Each of a motor's twelve stator teeth needs a piece on its front end that keeps the coil's end turns off the steel and in place. Datum: the motor's axis and the stack's end face.

The tooth is 2.5 mm wide between radii of 10.8 and 15.5 mm, with a shoe inside and the yoke outside. The end sheet has two pits of 1 mm, 0.3 mm deep, at radii of 12 and 15.4 mm. Paper along the tooth's flanks stands 1.5 mm out of the stack. The coil is 0.28 mm wire, 1.4 mm thick at the inner end and 2.6 mm at the outer. Stay outside the 20 mm bore and inside a 33 mm circle; there is 3.8 mm of height at the bore and 5.2 mm at the outside.

The winding runs at 120 C on a 310 V supply. 240,000 a year.

Hot copper under tension lies on this piece, so it's moulded in PBT-GF30, which stays stiff and insulating at 120 C.

The end turns ride on a saddle as wide as the tooth and 1.9 mm high. Its top edges are rounded by 0.4 mm, so the wire isn't bent sharply, and the rounding starts at 1.5 mm, just where the paper ends.

Two cheeks keep the turns from sliding off. The inner one is 3.4 mm high, over 1.9 + 1.4 = 3.3 mm of saddle and coil. The outer one is 4.7 mm, over 4.5 mm. Their backs follow the 20 mm bore and the 33 mm circle.

Two pegs of 0.9 mm, 0.25 mm long, enter the pits without touching bottom. They hold the piece straight until the coil ties it down, so it needs no other fixing.

The part in CadQuery (millimetres):

```python
"""Tooth insulator. At the front; its pegs enter the first sheet's pits."""

import cadquery as cq

LAMINATION_T = 0.5
LAMINATIONS = 60
STACK_L = LAMINATIONS * LAMINATION_T
AIR_BORE = 20
TOOTH_W = 2.5
SHOE_X = 10.8
SLOT_FLOOR_X = 15.5
LOCK_D = 1
LOCK_H = 0.3
STATOR_LOCKS = [(12, 0), (15.4, 0)]
CUFF = 1.5
SADDLE_R, INNER_CHEEK, OUTER_CHEEK = 0.4, (4.4, 3.4), (6.2, 4.7)  # width, height
SADDLE_T = CUFF + SADDLE_R
POTTING_D = 33


def crowned(width, height, radius, x0, x1):
    """A block along the tooth with its two upper edges rounded."""
    return (
        cq.Workplane("XY", origin=(x0, 0, 0))
        .box(x1 - x0, width, height, centered=(False, True, False))
        .edges("|X and >Z")
        .fillet(radius)
    )


def bobbin_end():
    """The saddle that the end turns lie on, between two cheeks; z = 0 is the stack's end."""
    return (
        crowned(TOOTH_W, SADDLE_T, SADDLE_R, SHOE_X, SLOT_FLOOR_X)
        .union(crowned(*INNER_CHEEK, 0.6, SHOE_X - 2, SHOE_X))
        .union(crowned(*OUTER_CHEEK, 0.3, SLOT_FLOOR_X, SLOT_FLOOR_X + 2))
    )


def round_cheeks(body):
    """The cheeks' backs follow the 20 mm bore and the 33 mm circle."""
    return body.intersect(make_ring(AIR_BORE, POTTING_D, STACK_L))


def make_ring(bore, outside, height):
    """A plain ring from z = 0 up; the cheeks are trimmed to it."""
    return cq.Workplane("XY").circle(outside / 2).circle(bore / 2).extrude(height)


pegs = (
    cq.Workplane("XY")
    .pushPoints(STATOR_LOCKS)
    .circle((LOCK_D - 0.1) / 2)
    .extrude(0.05 - LOCK_H)
)

result = round_cheeks(bobbin_end()).union(pegs)
```
